Job: join two folding blades to a drone motor. 1,200 a year, outdoors, up to 6,000 rpm.

Datum is the motor's top face on its axis. A shaft head 11.96 mm across stands 3 mm up from it and centres the hub. Four M3 threads lie round it on a 21 mm circle, at 45° to the blade line; their screws come from above through everything.

The blades pivot 30 mm either side of the axis. Each has a 12 mm eye in a root 6 thick and 36 wide, rounded to 18 mm about the pivot, and must swing 90° both ways. With it go two 0.5 mm shims and a wave washer, 15.2 bore, 22 across and 0.9 high when working.

Above lies a flat clamp plate, 2.5 thick and 24 wide, with reamed 8 mm holes on the pivots. M4 screws hold it down there.

Each blade pulls outward with an estimated 2.3 kN. The motor's peak is 2.5 N m.

The pull of the blades sets the design, so the pivots are posts in one piece with the hub, milled from 7075.

A post is 11.9 mm thick. The blade's middle lies 4.4 mm above its foot, so standing alone it would see 2.3 kN x 4.4 = 10 N m, about 62 MPa with the M4 thread through it. An 8 mm spigot on top enters the clamp plate, which supports that end too. The foot has a 1 mm fillet, and the washer's 15.2 bore clears it.

The floor is 4 mm thick. Washer, shims and root add 7.9, so the posts' shoulders and a central block both end at 11.9 and the plate rests on them without squeezing the blades.

The block is 23.8 long, which leaves 0.1 mm to each rounded root. A 12 mm bore fits the shaft head. Posts and outline are cut from above, the seat from below.

CAD program (build123d, mm):

```python
"""Propeller hub."""

from math import cos, radians, sin
from build123d import *

LEAD_IN = 0.5
CLEAR = {2.5: 2.9, 3: 3.4, 4: 4.5, 5: 5.5, 6: 6.6}
PROP_HOLES = [(10.5 * cos(radians(a)), 10.5 * sin(radians(a))) for a in (45, 135, 225, 315)]  # four M3 on 21
SHAFT_HEAD = (12, 3)
PIVOT_X, POST_D, POST_FILLET, POST_SPIGOT_D = 30, 12, 1, 8
ROOT_R = 18
ROOT_T = 6
SHIM_T = 0.5
BLADE_SPRING = (15.2, 22, 0.9)  # a wave washer keeps a folded blade where it is put: bore, diameter, working height
YOKE_T, YOKE_W, CLAMP_T = 4, 24, 2.5
YOKE_H = YOKE_T + BLADE_SPRING[2] + ROOT_T + 2 * SHIM_T
POST_TOP = YOKE_H + CLAMP_T - 0.3
UP = (Align.CENTER, Align.CENTER, Align.MIN)
CUT = Mode.SUBTRACT


def rod(d, start, end, mode=Mode.ADD):
    run = Vector(end) - Vector(start)
    with Locations(Plane(origin=start, z_dir=run)):
        Cylinder(d / 2, run.length, align=UP, mode=mode)


def holes(d, places, z0, z1):
    with Locations([(x, y, min(z0, z1)) for x, y in places]):
        Cylinder(d / 2, abs(z1 - z0), align=UP, mode=CUT)


def lead_in(d, mouth, way, size=LEAD_IN):
    with Locations(Plane(origin=mouth, z_dir=way)):
        Cone(d / 2 + size, d / 2, size, align=UP, mode=CUT)


PIVOTS = [(PIVOT_X, 0), (-PIVOT_X, 0)]
YOKE_BOSS = 2 * (PIVOT_X - ROOT_R - 0.1)


def yoke_plan():
    with BuildSketch() as plan:
        SlotCenterToCenter(2 * PIVOT_X, YOKE_W)
    return plan.sketch


with BuildPart() as hub:
    extrude(yoke_plan(), YOKE_T)
    for x, y in PIVOTS:
        rod(POST_D - 0.1, (x, y, 0), (x, y, YOKE_H))
    fillet([edge for edge in hub.edges().filter_by(GeomType.CIRCLE).filter_by_position(Axis.Z, YOKE_T - 0.1, YOKE_T + 0.1) if edge.radius < POST_D / 2], POST_FILLET)
    Box(YOKE_BOSS, YOKE_W, YOKE_H, align=UP)
    for x, y in PIVOTS:
        rod(POST_SPIGOT_D - 0.05, (x, y, YOKE_H), (x, y, POST_TOP))
    chamfer(hub.edges().group_by(Axis.Z)[-1], 0.3)
    holes(SHAFT_HEAD[0], [(0, 0)], 0, YOKE_H)
    lead_in(SHAFT_HEAD[0], (0, 0, 0), (0, 0, 1))
    holes(CLEAR[3], PROP_HOLES, 0, YOKE_H)
    holes(4, PIVOTS, 0, POST_TOP)

result = hub.part
```
